Three of these hold an 87 g loudspeaker in a radio's front, so 150,000 are needed a year. Each is screwed to a plastic boss with a pilot hole for a 2.9 mm thread-forming screw, 44 mm from the loudspeaker's axis. From the boss's top, the back of the loudspeaker's rim lies 5.7 mm further toward the front of the set; the rim is a flat ring between 34 and 38 mm from the axis. A foam ring under the rim, 3 mm thick and pressed to 2.1, pushes back all the time, and the clamp must hold that squeeze without creeping or buzzing.

Constant pressure from the foam rules out a plastic finger, which would creep. Steel DC01, 1 mm thick and zinc plated, holds its shape, and at 150,000 a year a progressive die makes it in one pass: pierce, trim, bend, cut off.

It is a simple angle, 8 mm wide. The flat part lies on the boss with a 3.2 mm hole. The leg turns down 8 mm from the hole and ends on the rim 36 to 37 mm from the axis, near the middle of the ring. It reaches 5.7 mm below the boss's top, so the screw tightens on the boss and the foam's squeeze is set by the parts, not by the assembler.

The bend has a 1 mm inner radius, equal to the thickness. The hole's edge stays 2.4 mm from the end of the strip, and the free corners are rounded by 1 mm.

The model, in FreeCAD:

```python
"""Speaker clamp. The screw's head bears on z = 0 and the boss's top is at z = 1; z runs toward the front of the set, so the leg points up here."""

import math

import FreeCAD as App
import Part
from FreeCAD import Vector

WALL = 2.2
SCREW_HOLE = 3.2
BOARD_FRONT = 12
CLOTH_T = 0.5
GASKET_T = 1
BASKET_T = 0.5
SEAL_T, SEAL_SQUEEZE = 3, 0.9  # a foam ring, which keeps the rim pressed on its clamps
SPEAKER_FRONT = WALL + CLOTH_T + SEAL_T - SEAL_SQUEEZE
CLAMP_W = 8
CLAMP_T = 1
CLAMP_BEND_R = 1
CLAMP_REACH = 8
CLAMP_LEG = BOARD_FRONT + CLAMP_T - (SPEAKER_FRONT + GASKET_T + BASKET_T)

bend_x = CLAMP_T - CLAMP_REACH + CLAMP_BEND_R
bend_z = CLAMP_T + CLAMP_BEND_R


def point(x, z):
    return Vector(x, -CLAMP_W / 2, z)


def bend(r):
    d = r * math.sqrt(0.5)
    return Part.Arc(point(bend_x, bend_z - r), point(bend_x - d, bend_z - d), point(bend_x - r, bend_z)).toShape()


profile = Part.Wire([
    Part.makePolygon([
        point(bend_x, 0),
        point(CLAMP_W / 2, 0),
        point(CLAMP_W / 2, CLAMP_T),
        point(bend_x, CLAMP_T),
    ]).Edges[i] for i in range(3)
] + [bend(CLAMP_BEND_R)] + Part.makePolygon([
    point(CLAMP_T - CLAMP_REACH, bend_z),
    point(CLAMP_T - CLAMP_REACH, CLAMP_LEG),
    point(-CLAMP_REACH, CLAMP_LEG),
    point(-CLAMP_REACH, bend_z),
]).Edges + [bend(CLAMP_BEND_R + CLAMP_T)])

clamp = Part.Face(profile).extrude(Vector(0, CLAMP_W, 0))

corners = [
    e for e in clamp.Edges
    if abs(abs(e.CenterOfMass.y) - CLAMP_W / 2) < 1e-4
    and (abs(e.CenterOfMass.x - CLAMP_W / 2) < 1e-4 or abs(e.CenterOfMass.z - CLAMP_LEG) < 1e-4)
]
clamp = clamp.makeFillet(CLAMP_T, corners)
clamp = clamp.cut(Part.makeCylinder(SCREW_HOLE / 2, CLAMP_T + 2, Vector(0, 0, -1)))

result = clamp
Part.show(result)
```
